- Right half of a rider figure kneeling astride a toy hoverbike's saddle, helmet and legs included; the arm is separate.
- Datum: y = 0 on the figure's middle plane, z = 0 on the seat's crown, x toward the tail.
- Seat: level lengthwise but crowned across, to about z = -1.7 at y = 5.5; then the saddle's flank falls away, to about z = -13 at y = 13.
- A bridge on the seat, 4 mm wide across y = 0, has 1.2 mm legs with a clear gap from x = 5 to 10. The gap is 1.1 mm high at y = 0 and open to both sides.
- Other half: pins 1.4 mm across and 2 long at (x, z) = (-4.2, 36) and (9.5, 12).
- Arm: a 2 mm peg, 2.3 long, enters at x = 0.5, z = 21.3; its flat face lies at y = 10.3.
- Children lift the 84 g craft by the figure.
- Every gram costs flight time. 50,000 a year.

A solid figure would weigh down the craft, so this half is an ABS shell with a wall of about 1 mm, hollow toward the middle plane and the saddle. ABS moulds the suit and helmet crisply and glues well.

The seat's bridge decides how he is held. A floor 1.1 mm thick lies on the seat's crown, with notches for the bridge's legs. The tongue left between them is 4.7 mm wide and slides sideways into the 5 mm gap. Once the two halves are glued, the bridge is trapped, and lifting the craft by the rider no longer relies on a glued seat. Beside the crown his underside stands up to about 2 mm clear of the saddle.

Holes of 1.6 mm take the other half's pins, and a 2.2 mm hole takes the arm's peg; both leave 0.2 mm for glue. The shoulder ends in a flat disc for the arm. Belt, collar, boot cuff and knee pad stand out by only 0.35 mm.

The part in build123d (millimetres):

```python
"""Rider right. The brief's z = 0 lies at z = 63 here (SEAT_Z); x and y are the same."""

import functools
import math
from build123d import *

DRAFT = 1  # on bosses and ribs
WALL = 1  # from here to TIP_SCREWS: only for cage_wall(), which this part never calls
WAIST_WALL = 0.8
WAIST, BLEND = (-18, 38), 18
TIP_SCREWS = [(-121.8, 0), (121.8, 0)]
RIDER_WALL, RIDER_FLOOR = 0.96, 1.1
SEAT_Z = 63
BRIDGE_X = (5, 10)
BRIDGE_W = 4
BRIDGE_LEG = 1.2
PEG_D, GLUE_GAP = 2, 0.2
SEAT_LINE = [(-40, SEAT_Z + 0.5), (5.5, SEAT_Z, 2), (9, 60), (12.3, 54), (14.5, 49.5), (20, 46), (30, 40)]  # y, z: his underside, which rests on the seat's crown
RIDER_ROWS = [  # from the sole to the neck: z, front, back, how far out, where the section starts, fullness
    (44.8, 4, 11, 19.5, 14, 2.2), (46, 1.8, 13, 22.3, 13.5, 2.4), (48, 1.2, 14, 23.4, 12.5, 2.5), (50.3, 3.5, 13.8, 22.3, 11.5, 2.3), (52.8, 4.6, 12.8, 20.8, 10, 2.3), (55.5, 1.8, 11.8, 20.3, 8, 2.3),
    (58.3, -2.3, 11.3, 19.9, 5.5, 2.4), (61.3, -4.3, 13.5, 19.3, 2, 2.5), (64.3, -3.7, 19, 18.3, -1, 2.4), (67.5, -1.5, 21.7, 17, -1, 2.2), (70.8, -0.3, 21.7, 14.6, -1, 2.1), (74, -1.2, 19.8, 11.6, -1, 2.2),
    (78, -3.8, 16.5, 10.4, -1, 2.3), (82, -6.3, 12.8, 10.2, -1, 2.4), (86, -7.6, 9, 9.5, -1, 2.4), (89, -8.3, 5.3, 7.2, -1, 2.2), (91.5, -8.6, 2.6, 5.4, -1, 2), (94, -8.8, 1.2, 4.8, -1, 2)]
HEAD_AT, HEAD_R = (-4.2, 96.6), 8.9
VISOR, VISOR_DEPTH = [(-16, 96.8), (-3.5, 96.9, 1), (-3.2, 94.2, 1.5), (-8, 91.8), (-16, 91.2)], 0.5
BROW = [(-16, 98.9), (-2.5, 98.5, 1), (-2.5, 97.2, 1), (-16, 97.1)]
CREST = [(-9.5, 102.5), (-5, 106.2), (0.3, 105.9, 2), (3.6, 100), (0, 100.5)]
CHIN = [(-16, 90.9), (-8, 91.4), (-2.5, 93.8, 1), (-1.5, 92, 1), (-7, 89.2), (-16, 89)]
RELIEF = 0.35  # how far the parts of his suit stand out
SUIT = [[(-12, 88.6), (9, 90.2), (9, 91.4), (-12, 89.8)], [(-5, 71.6), (25, 73.4), (25, 75.2), (-5, 73.4)],  # collar and belt,
        [(-2, 53.2), (16, 55.6), (16, 56.8), (-2, 54.4)]]  # and the cuff of a boot: x, z
KNEE = [(-2.8, 64.8), (3.5, 64.5), (4.5, 59), (0.3, 57.8), (-2.8, 60.5)]  # its pad
EAR_AT, EAR_D = (-0.9, 95.6), 4.4
SHOULDER, SHOULDER_Y, SHOULDER_D = (0.5, 84.3), 10.3, 4.4
RIDER_PINS, PIN_D, PIN_H = [(-4.2, 99), (9.5, 75)], 1.4, 2


def rounded_edges(corners, closed):
    """Lines and curves that follow the corners and round each one off."""
    spots, edges, count = [Vector(*c[:2]) for c in corners], [], len(corners)
    curves = []
    for k in range(count) if closed else range(1, count - 1):
        reach = corners[k][2] if len(corners[k]) > 2 else math.inf
        ends = [spots[k] + (other - spots[k]).normalized() * min(reach, (other - spots[k]).length / 2) for other in (spots[k - 1], spots[(k + 1) % count])]
        curves.append((ends[0], spots[k], ends[1]))
    last = curves[-1][2] if closed else spots[0]
    for start, corner, end in curves:
        if (start - last).length > 1e-6:
            edges.append(Edge.make_line(last, start))
        edges.append(Edge.make_bezier(start, corner, end))
        last = end
    return edges if closed else edges + [Edge.make_line(last, spots[-1])]


def facing_up(edges):
    face = Face(Wire(edges))
    return face if face.normal_at().Z > 0 else -face


def window(corners):
    """A closed outline with rounded corners."""
    return facing_up(rounded_edges(corners, True))


def beyond(corners, v):
    """The area between a rounded line and the level v."""
    a, b = corners[0], corners[-1]
    back = [b[:2], (b[0], v), (a[0], v), a[:2]]
    return facing_up(rounded_edges(corners, False) + [Edge.make_line(p, q) for p, q in zip(back, back[1:])])


def across(face, y0=-80, y1=80):
    """A side view (x, z) drawn out along y."""
    return Solid.extrude(Plane.XZ.offset(-y0) * face, (0, y1 - y0, 0))


def eased(rows, count):
    """Rows at even steps, on curves that pass through the given ones and never overshoot them."""
    steps = [math.dist(a[:3], b[:3]) for a, b in zip(rows, rows[1:])]
    rates = [[(v - u) / h for u, v in zip(a, b)] for a, b, h in zip(rows, rows[1:], steps)]
    slopes = [rates[0], *([2 * p * q / (p + q) if p * q > 0 else 0 for p, q in zip(a, b)] for a, b in zip(rates, rates[1:])), rates[-1]]
    out = []
    for i in range(count):
        s, k = i * sum(steps) / (count - 1), 0
        while k < len(steps) - 1 and s > steps[k]:
            s, k = s - steps[k], k + 1
        t, h = s / steps[k], steps[k]
        out.append([(1 + 2 * t) * (1 - t) ** 2 * a + t * (1 - t) ** 2 * h * p + t * t * (3 - 2 * t) * b + t * t * (t - 1) * h * q for a, b, p, q in zip(rows[k], rows[k + 1], slopes[k], slopes[k + 1])])
    return out


def ramp(t):
    """From 0 to 1, without a corner."""
    t = min(max(t, 0), 1)
    return t * t * (3 - 2 * t)


def arch(base, count, waist, x, half, crown, fullness, pinch=0):
    """Points of a section that stands on z = base and leans in towards its crown."""
    points = []
    for k in range(count):
        c, s = math.cos(k * math.pi / (count - 1)), math.sin(k * math.pi / (count - 1))
        r = (abs(c) ** fullness + abs(s) ** fullness) ** (-1 / fullness)
        z = base + (crown - base) * r * s
        points.append(Vector(x, r * c * (half - 0.03 * abs(z - base)) * (1 - pinch * ramp((z - waist[0]) / (waist[1] - waist[0]))), z))
    return points


def cage_wall(x, steep, rail):
    """A varying wall for other pieces; this part never calls it."""
    out, tips = ramp(max(WAIST[0] - x, x - WAIST[1]) / BLEND), ramp((TIP_SCREWS[1][0] - abs(x)) / BLEND)
    return WAIST_WALL + out * (WALL - WAIST_WALL + (rail - WALL) * steep ** 2 * tips)


def inset(grid, depth, i, k, rail=0):
    """A point of a grid of sections, moved inward by depth; rail stays 0 in this part."""
    along = grid[min(i + 1, len(grid) - 1)][k] - grid[max(i - 1, 0)][k]
    round_about = grid[i][min(k + 1, len(grid[i]) - 1)] - grid[i][max(k - 1, 0)]
    normal = along.cross(round_about).normalized()
    flat = Vector(0, normal.Y, normal.Z)
    return grid[i][k] + flat * (depth * (cage_wall(grid[i][k].X, normal.Y, rail) if rail else 1) / flat.length ** 2)


def lofted(grid, split=False):
    """The solid through a grid of arches; split gives it a left and a right face."""
    wires = []
    for row in grid:
        middle = len(row) // 2
        if split:
            top = (row[middle + 1] - row[middle - 1]) / 2
            curves = [Edge.make_spline(row[:middle + 1], [row[1] - row[0], top], parameters=list(range(middle + 1)), scale=False),
                      Edge.make_spline(row[middle:], [top, row[-1] - row[-2]], parameters=list(range(middle + 1)), scale=False)]
        else:
            curves = [Edge.make_spline(row, parameters=list(range(len(row))))]
        wires.append(Wire([*curves, Edge.make_line(row[-1], row[0])]))
    return Solid.make_loft(wires)


def pins(places, d, root, tip, draft=DRAFT):
    """Round bosses or holes along z, d across at their tip and wider toward their root."""
    length = abs(tip - root)
    plane = lambda x, y: Plane((x, y, root), z_dir=(0, 0, tip - root))
    if not draft:
        return [Solid.make_cylinder(d / 2, length, plane(x, y)) for x, y in places]
    return [Solid.make_cone(d / 2 + length * math.tan(math.radians(draft)), d / 2, length, plane(x, y)) for x, y in places]


def block(x, y, root, tip, draft=DRAFT):
    """A rib or pocket along z that spans x and y at its tip and is wider toward its root."""
    grow = abs(tip - root) * math.tan(math.radians(draft))
    (x0, x1), (y0, y1) = sorted(x), sorted(y)
    ends = [Wire.make_polygon([(x0 - g, y0 - g, z), (x1 + g, y0 - g, z), (x1 + g, y1 + g, z), (x0 - g, y1 + g, z)]) for g, z in ((grow, root), (0, tip))]
    return Solid.make_loft(ends, ruled=True)


def about(middle, size):
    return middle - size / 2, middle + size / 2


def rider_body(wall=0):
    """His right side, lofted from sole to neck; with wall, the room inside it."""
    rows = eased(RIDER_ROWS, 44)
    grid = [[p + Vector(0, (front + back) / 2, 0) for p in arch(level, 19, (0, 1), z, (back - front) / 2, out, fullness)] for z, front, back, out, level, fullness in rows]
    if wall:
        grid = [[inset(grid, wall, i, k) for k in range(19)] for i in range(len(rows))]
        grid = [[Vector(p.X, p.Y, row[4] - 0.5) if k in (0, 18) else p for k, p in enumerate(points)] for points, row in zip(grid, rows)][3:]
    return Plane((0, 0, 0), (0, 0, 1), (0, 1, 0)) * lofted(grid)


def helmet(radius):
    return Plane((HEAD_AT[0], 0, HEAD_AT[1]), (0, 0, -1), (0, 1, 0)) * Solid.make_sphere(radius)


def sideways(places, d, root, tip, draft=DRAFT):
    """Bosses or holes along y, at places (x, z)."""
    return [Plane.XZ * pin for pin in pins(places, d, -root, -tip, draft)]


def beside_rider():
    """The saddle's room, and the other half's."""
    seat = Solid.extrude(Plane.YZ.offset(-40) * beyond(SEAT_LINE, 20), (80, 0, 0))
    return seat.fuse(Solid.make_box(80, 40, 100, Plane((-40, -40, 20))))


@functools.cache
def rider_half():
    """His right half, hollow toward the middle and the saddle."""
    with BuildPart() as room:
        add(rider_body(RIDER_WALL))
        add(helmet(HEAD_R - RIDER_WALL - VISOR_DEPTH))
        add(sideways(RIDER_PINS, PIN_D + 2, 15, -3) + sideways([SHOULDER], PEG_D + 2, 15, SHOULDER_Y - 3.6), mode=Mode.SUBTRACT)
        add(Plane.XZ * block((-10, 25), (SEAT_Z - 0.4, SEAT_Z + RIDER_FLOOR), -20, 3, 0.6), mode=Mode.SUBTRACT)  # the floor that lies on the seat
        add(Plane.XZ * block((-10, 25), (40, RIDER_ROWS[2][0] - 0.5), -25, -12), mode=Mode.SUBTRACT)  # sole
        add(Plane.XZ * block((-10, RIDER_ROWS[3][1] + 0.2), (40, RIDER_ROWS[4][0]), -25, -10), mode=Mode.SUBTRACT)  # toe cap
    suit = rider_body(-RELIEF)
    with BuildPart() as half:
        add(rider_body())
        for outline in [*(Face(Wire.make_polygon(band)) for band in SUIT), window(KNEE)]:
            add(across(outline, -3, 30).intersect(suit))
        add(helmet(HEAD_R))
        add(across(window(VISOR), -3, 12).cut(helmet(HEAD_R - VISOR_DEPTH)), mode=Mode.SUBTRACT)
        for guard in (BROW, CHIN):
            add(across(window(guard), -3, 12).intersect(helmet(HEAD_R + 0.5)))
        add(across(window(CREST), -1, 1.2))
        add(sideways([EAR_AT], EAR_D, 3, HEAD_R - 0.15, 8) + sideways([SHOULDER], SHOULDER_D, 4, SHOULDER_Y, 4))
        add(beside_rider(), mode=Mode.SUBTRACT)
        add(room.part, mode=Mode.SUBTRACT)
        add(sideways([SHOULDER], PEG_D + GLUE_GAP, 12, SHOULDER_Y - 2.6, 0), mode=Mode.SUBTRACT)
        for x, way in zip(BRIDGE_X, (-1, 1)):  # notches for the bridge's legs
            add(block((x - way * 0.15, x + way * (BRIDGE_LEG + 0.2)), about(0, BRIDGE_W + 0.5), SEAT_Z - 1, SEAT_Z + 2, 0), mode=Mode.SUBTRACT)
    return half.part


with BuildPart() as half:
    add(rider_half())
    add(sideways(RIDER_PINS, PIN_D + GLUE_GAP, -1, PIN_H + 0.6, 0), mode=Mode.SUBTRACT)

result = half.part
```
